Children slide this battery pack into a toy drone and pull it out to charge. The part is the pack's lower shell. Datum: middle of the bay's floor, z up, insertion toward −y; millimetres.

- Bay 19.6 wide, 13.15 high. A connector body stands at y −18.6. The bay's floor, 1 thick, ends at y 16.2, with a notch 11 wide and 3 deep in the middle of that edge for a fingernail; the pack must stop there after at most 0.3 of overtravel.
- Cell 17 × 30 × 7 plus a 2 long taped end; some cells are 2 longer.
- Circuit board 0.8 thick, underside at z 8.9, with ears 19 across and 3 long at y 1.5. On its front edge: a socket 5.4 wide at x 4.5 and a flange 8 × 2.95 at x −3.9, from z 9.45.
- Lid: underside z 12.15; side tabs 3.1 long at y 1.5 and 14; hooks 3 long at y ±8, catching at z 11.3; rear tongue 8 wide, dipping 0.8 at its catch, y 15.3, to leave the bay's roof, and so about 1.3 at the shell's rear wall.
- Pack about 10 g; 1 m falls.
- 200,000 yearly.

Daily handling and snap hooks call for a tough, slightly yielding shell, so it is injection moulded in PP with 0.75 mm walls. It measures 19 × 36 mm at the base and 12.9 mm high. Draft widens it to 19.2 mm at the rim, still inside the 19.6 mm bay. The inside is 34.5 mm long and takes the longest cell, 30 + 2 + 2 = 34 mm.

Apart from the lid's hooks, everything that crosses the walls sits in notches open at the rim, so the board and lid drop straight in. The notches for the ears end at z 8.9 and carry the board. The rear one leaves 1.65 mm under the lid's tongue. Their sides lean 3°, so that the mould's halves can shut there without scraping. Only the four hook windows need slides.

A chamfer round the base leads the pack into the bay. A ridge 16 mm wide under the tail gives a fingernail its grip. It stands 0.3 mm behind the bay floor's edge and stops the pack there.

The model, in CadQuery:

```python
"""Battery tray."""

import cadquery as cq

SHUT_LEAN = 3  # draft of the faces on which a mould's halves go on to shut on each other
FLOOR = 1
TUB_END = 20.2
BOARD_T = 0.8
HEADER_X = 4.5
PACK_W, PACK_L, PACK_H, PACK_WALL = 19, 36, 12.9, 0.75
PACK_Y = 4
PACK_DRAFT, PACK_LEAD = 0.5, 0.3
CELL_SIZE = (17, 30, 7)
CELL_TOP = PACK_WALL + CELL_SIZE[2]
SWELL_ROOM = 1.15
CHARGER_Z = CELL_TOP + SWELL_ROOM
CHARGER_TOP, LID_Z = CHARGER_Z + BOARD_T, PACK_H - PACK_WALL
EAR_Y, SEAT_Y, EAR_L = 1.5, 14, 3  # the board's ears and the lid's tabs sit in notches of the side walls
JACK_SIZE = (5.4, 6, 2.45)  # battery socket
USB_X = -3.9
USB_SIZE = (7.5, 5, 2.45)
USB_FLANGE = (8, 0.5, 2.95)
HOOK_Y = (-8, 8)
HOOK_L = 3
HOOK_TOP = 11.3
HOOK_H = 1.4
OVERTRAVEL = 0.3  # the pack goes so far past its catch before its ridge stops it, for the catch's swing and the lid's play in the tray
TONGUE_W = 8
TONGUE_SLOT = 0.6
TONGUE_DIP = 1.65


def pair(x, y, pitch):
    """Two points, pitch apart along x."""
    return [(x + side * pitch / 2, y) for side in (-1, 1)]


PACK_IN_X, PACK_IN_Y = PACK_W / 2 - PACK_WALL, PACK_L / 2 - PACK_WALL
USB_DROP = (USB_FLANGE[2] - USB_SIZE[2]) / 2


def tray_body(wall=0):
    outline = cq.Sketch().rect(PACK_W - 2 * wall, PACK_L - 2 * wall).vertices().fillet(1.4 - wall)
    return (
        cq.Workplane("XY", origin=(0, 0, wall))
        .placeSketch(outline)
        .extrude(PACK_H - wall, taper=-PACK_DRAFT)
    )


def hook_windows(reach=PACK_W / 2 + 0.5):
    height = HOOK_H + 0.4
    return (
        cq.Workplane("XY", origin=(0, 0, HOOK_TOP + 0.15 - height))
        .pushPoints([at for y in HOOK_Y for at in pair(0, y, PACK_IN_X - 0.3 + reach)])
        .box(reach - PACK_IN_X + 0.3, HOOK_L + 0.6, height, centered=(True, True, False))
    )


def rim_notches():
    """Gaps in the tray's walls, open toward the lid: two sockets in front, the tongue behind, the board's ears and the lid's tabs in the sides."""
    through = 3 * PACK_WALL
    gaps = [  # middles, size along x and y, and floor
        ([(HEADER_X, -PACK_IN_Y)], JACK_SIZE[0] + 0.3, through, CHARGER_TOP - 0.05),
        ([(USB_X, -PACK_IN_Y)], USB_FLANGE[0] + 0.3, through, CHARGER_TOP - USB_DROP - 0.15),
        ([(0, PACK_IN_Y)], TONGUE_W + 2 * TONGUE_SLOT, through, LID_Z - TONGUE_DIP),
        (pair(0, EAR_Y, 2 * PACK_IN_X), through, EAR_L + 0.4, CHARGER_Z),
        (pair(0, SEAT_Y, 2 * PACK_IN_X), through, EAR_L + 0.4, LID_Z),
    ]
    notches = cq.Workplane("XY")
    for middles, size_x, size_y, floor in gaps:
        notches = notches.add(
            cq.Workplane("XY", origin=(0, 0, floor))
            .pushPoints(middles)
            .rect(size_x, size_y)
            .extrude(PACK_H - floor, taper=-SHUT_LEAN)
        )
    return notches


# Ridge for a fingernail, which also stops the pack against the edge of the bay's floor
ridge = cq.Workplane("XY", origin=(0, TUB_END - PACK_Y + OVERTRAVEL, -FLOOR)).box(
    PACK_W - 3, 1.2, FLOOR + PACK_LEAD, centered=(True, False, False)
)

result = (
    tray_body()
    .edges("<Z")
    .chamfer(PACK_LEAD)
    .cut(tray_body(PACK_WALL))
    .cut(rim_notches())
    .cut(hook_windows())
    .union(ridge)
)
```
